This is the rear side of a small closed wooden box that holds a motor and a rechargeable battery. Sizes are in mm from the middle of the box's bottom edge, x sideways and z up.

- The box is 112 wide and 68 high outside.
- End walls cover x = 51 to 56 on both sides. Each has a notch from z = 20.95 to 41.05, 5 deep, to lock into.
- The glued lid covers z = 63 to 68, with a notch 28.1 wide and 5 deep at the middle.
- The removable floor covers z = 0 to 5, with a notch 28.5 wide and 5.2 deep.
- A USB-C socket sits at x = 0, z = 12.2, 1 mm inside the wall. The plug's moulded body is 12.35 × 6.5 and must reach it.
- A charging lamp 6.2 to one side of the socket should show from outside.
- Indoor use, visible face, 300 a year.

The neighbours set the outline: a 102 mm wide panel with a 28 mm tab at top and bottom and a 20 mm finger on each side. That leaves 0.1 mm for glue at the lid and end walls and 0.5 mm at the floor, which has to come off.

It is routed from 5 mm walnut. A round cutter can't leave a sharp inside corner, so 1.6 mm reliefs there let the joints close fully. The grain runs upright, along the top and bottom tabs. The side fingers are then short-grained, but they are 20 mm high, only 5 mm long and glued.

The USB opening is 14 × 8.5 mm. A hole for the metal tip alone would hold the plug's body 6 mm from the socket, so the body itself goes through, with about 0.8 mm at the sides and 1 mm above and below. The lamp shows through the same opening. Outer edges are eased 0.5 mm, and the face gets wax oil while the glue faces stay bare.

CAD program (FreeCAD, mm):

```python
"""Back wall. Here y is the brief's z, up from the box's bottom edge, and z runs outward from the wall's inner face."""

import FreeCAD as App
import Part
from FreeCAD import Vector

BOX_W = 112
BOX_H = 68
WALL = 5
IN_X = BOX_W / 2 - WALL
IN_TOP = BOX_H - WALL
LONG_TAB = 28
FINGER_Z = (21, 41)
EASE = 0.5
RELIEF_D = 1.6  # the cutter runs into each inside corner so that the finger seats
BOARD = (68, 20, 1.6)
BOARD_Z = 9
USB_OPENING, USB_Z = (14, 8.5), BOARD_Z + BOARD[2] + 1.6  # clears the 12.35 x 6.5 body of a USB Type-C plug


def inside_corners(points):
    """Centres of the corner reliefs of an outline that runs anticlockwise."""
    centres = []
    for a, b, c in zip(points[-1:] + points[:-1], points, points[1:] + points[:1]):
        come, go = (b - a).normalize(), (c - b).normalize()
        if come.cross(go).z < 0:
            centres.append(b + (go - come).normalize() * (RELIEF_D / 2 - 0.05))
    return centres


def fingered(points):
    outline = Part.Face(Part.makePolygon(points + points[:1])).extrude(Vector(0, 0, WALL))
    reliefs = [Part.makeCylinder(RELIEF_D / 2, WALL, centre) for centre in inside_corners(points)]
    return outline.cut(reliefs)


def mirrored(right):
    """An outline from its right half, bottom to top."""
    return [Vector(x, y, 0) for x, y in right + [(-x, y) for x, y in right[::-1]]]


def long_wall_outline():
    tab, (low, high), out = LONG_TAB / 2, FINGER_Z, BOX_W / 2
    return mirrored([(tab, 0), (tab, WALL), (IN_X, WALL), (IN_X, low), (out, low), (out, high), (IN_X, high), (IN_X, IN_TOP), (tab, IN_TOP), (tab, BOX_H)])


def board_of(points):
    """One side of the box, inner face on z = 0, with the edges eased that become the box's own."""
    xs, ys = [p.x for p in points], [p.y for p in points]
    board = Part.makeBox(max(xs) - min(xs), max(ys) - min(ys), WALL, Vector(min(xs), min(ys), 0))
    board = board.makeChamfer(EASE, [e for e in board.Edges if e.CenterOfMass.z > WALL - 0.01])
    return board.common(fingered(points))


def usb_opening():
    width, height = USB_OPENING
    opening = Part.makeBox(width, height, WALL, Vector(-width / 2, USB_Z - height / 2, 0))
    return opening.makeFillet(2, [e for e in opening.Edges if abs(e.CenterOfMass.z - WALL / 2) < 0.01])


wall = board_of(long_wall_outline()).cut(usb_opening())

result = wall
Part.show(result)
```
